A belt on our robot's forearm is tensioned by shifting its motor. Please design the plate that carries the motor.

Everything is measured from the motor's axis, x toward the wrist. The plate rests on two rails, each 12 mm wide, centred at y ±42. The rails have holes for M5 screws at x −28.5 and 34.5, with threads in the forearm below. The motor has a 60 mm square flange, a Ø50 pilot 3 mm long and four M5 screws on Ø70, on the diagonals; they reach 8 mm past its flange.

The belt pulls toward the wrist with about 150 N. An M5 jack screw, its centre 5 mm above the rails, pushes the plate's wrist-side end the other way. Allow 4 mm of adjustment each way, and stay within 60 mm of the axis on that side throughout. We need 10 a year.

The plate has to slide, clamp and hold the motor square to the belt. It is milled from 6061 plate, 93 × 98 × 8 mm.

The jack screw and the motor's threads set the thickness. A 5 mm screw tip centred 5 mm up covers heights from 2.5 to 7.5 mm, so an 8 mm edge takes it whole. The motor's M5 screws also find 8 mm of thread, without nuts underneath.

Four slots, 5.5 mm wide with 8 mm between their end centres, give 4 mm each way. They run along the belt, and the plate clamps down on both rails at any setting. At 98 mm wide it overhangs each rail by 1 mm.

The Ø50 pilot is bored right through, which also lets the shaft pass. On the wrist side the plate ends 50.5 mm from the axis, and so stays inside 60 mm at full travel.

The part in CadQuery (millimetres):

```python
"""Motor slide. Here x counts from the elbow's axis, so that the motor's axis lies at x = MOTOR_X = 247.5; z = 0 is the face on the rails."""

import cadquery as cq

FOREARM_L = 735  # from the elbow's axis to that of the belt's pulley at the wrist
CLEAR = {3: 3.4, 4: 4.5, 5: 5.5, 6: 6.6, 8: 9, 10: 11, 12: 13.5, 16: 17.5}
LEAD_IN = 0.5
SMALL_PCD, SMALL_M, SMALL_PILOT = 70, 5, 50  # the motor on this plate
BELT_PITCH = 5
BELT_TEETH = 225
PULLEY_TEETH = 30
BELT_C = BELT_PITCH * (BELT_TEETH - PULLEY_TEETH) / 2
MOTOR_X = FOREARM_L - BELT_C
RAIL_Y = 42
RAIL_W = 12
SLIDE_X, SLIDE_T, SLIDE_SCREWS, SLIDE_TRAVEL = (205, 298), 8, (219, 282), 8

SLIDE_PLACES = [(x, y) for x in SLIDE_SCREWS for y in (-RAIL_Y, RAIL_Y)]

slide = (
    cq.Workplane("XY", origin=(sum(SLIDE_X) / 2, 0, 0))
    .box(SLIDE_X[1] - SLIDE_X[0], 2 * RAIL_Y + RAIL_W + 2, SLIDE_T, centered=(True, True, False))
    .edges("|Z")
    .fillet(3)
)
slide = (
    slide.faces(">Z")
    .workplane(origin=(0, 0, 0))
    .pushPoints(SLIDE_PLACES)
    .slot2D(SLIDE_TRAVEL + CLEAR[5], CLEAR[5])
    .cutThruAll()
)
slide = (
    slide.faces(">Z")
    .workplane(origin=(MOTOR_X, 0, 0))
    .cskHole(SMALL_PILOT, SMALL_PILOT + 2 * LEAD_IN, 90)
    .polarArray(SMALL_PCD / 2, 45, 360, 4)
    .hole(SMALL_M)
)

result = slide
```
